A small robot uses the same bearing unit at two wheels and two shoulders. Design the housing that carries the shaft's bearings on a sheet-metal face. Distances run outward from that face.

- Two 6001 bearings (12 × 28 × 8 mm). The shaft's collar meets the inner one at -7, and the wheel's boss meets the outer one at 23. A spacer 16 mm across lies between their inner rings.
- The sheet is 3 mm thick, with a 36.2 mm hole and four M4 clearance holes on a 48 mm circle.
- A motor bell behind the sheet must be centred on the housing; its bore is 36.06 mm. It is tapped for the same four screws.
- The dished wheel turns round the housing. Its tyre starts at 10, so flange and screw heads must end before that.
- Worst load: 125 N across the shaft at 24.5.
- Clean indoor air; 4,000 a year.

Motor, shaft and bearings must share one axis, so I turn the housing from 6061-T6. The 36 mm body passes through the sheet and 4 mm into the bell, and so centres the motor directly instead of through the sheet's looser hole.

A 28 mm seat at each end holds a bearing against a shoulder with a 24 mm bore, which touches only the outer ring and clears the 16 mm spacer. The seats leave 4 mm of wall. The bearings' middles are 22 mm apart, and the wheel's load falls 5.5 mm outside the outer one, which carries 125 × 27.5 / 22 = 156 N.

The flange is 60 mm across and 5 mm thick. With 4 mm screw heads it ends at 9, which is 1 mm short of the tyre. Four 4.5 mm holes are drilled after turning.

The part in CadQuery (millimetres):

```python
"""Bearing housing."""

import cadquery as cq

CLEAR = {3: 3.4, 4: 4.5, 5: 5.5, 10: 10.5}  # clearance holes by thread
CHAMFER = 0.5
BEARING = (12, 28, 8)  # 6001
HOUSING_D, HOUSING_SPAN, FLANGE_D, FLANGE_T, FLANGE_PCD = 36, (-7, 23), 60, 5, 48


def turned(profile):
    """A body of revolution about z through (radius, z) points."""
    return cq.Workplane("XZ").polyline(profile).close().revolve(360, (0, 0, 0), (0, 1, 0))


def seated_housing(outside, span, bearing, flange_d, flange_span, tight=0.0):
    """The section of a flanged housing with a bearing seat in each end."""
    (low, high), (_, seat_d, width), r, c = span, bearing, outside / 2, CHAMFER
    seat, shoulder = (seat_d - tight) / 2, seat_d / 2 - 2
    top = [(r, flange_span[1]), (r, high - c), (r - c, high)] if flange_span[1] < high else []
    return [(seat + c, low), (r - c, low), (r, low + c), (r, flange_span[0]), (flange_d / 2, flange_span[0]), (flange_d / 2, flange_span[1] - c),
            (flange_d / 2 - c, flange_span[1]), *top, (seat + c, high), (seat, high - c), (seat, high - width), (shoulder, high - width),
            (shoulder, low + width), (seat, low + width), (seat, low + c)]


result = (
    turned(seated_housing(HOUSING_D, HOUSING_SPAN, BEARING, FLANGE_D, (0, FLANGE_T)))
    .copyWorkplane(cq.Workplane("XY", origin=(0, 0, FLANGE_T)))
    .polarArray(FLANGE_PCD / 2, 45, 360, 4)
    .hole(CLEAR[4])
)
```
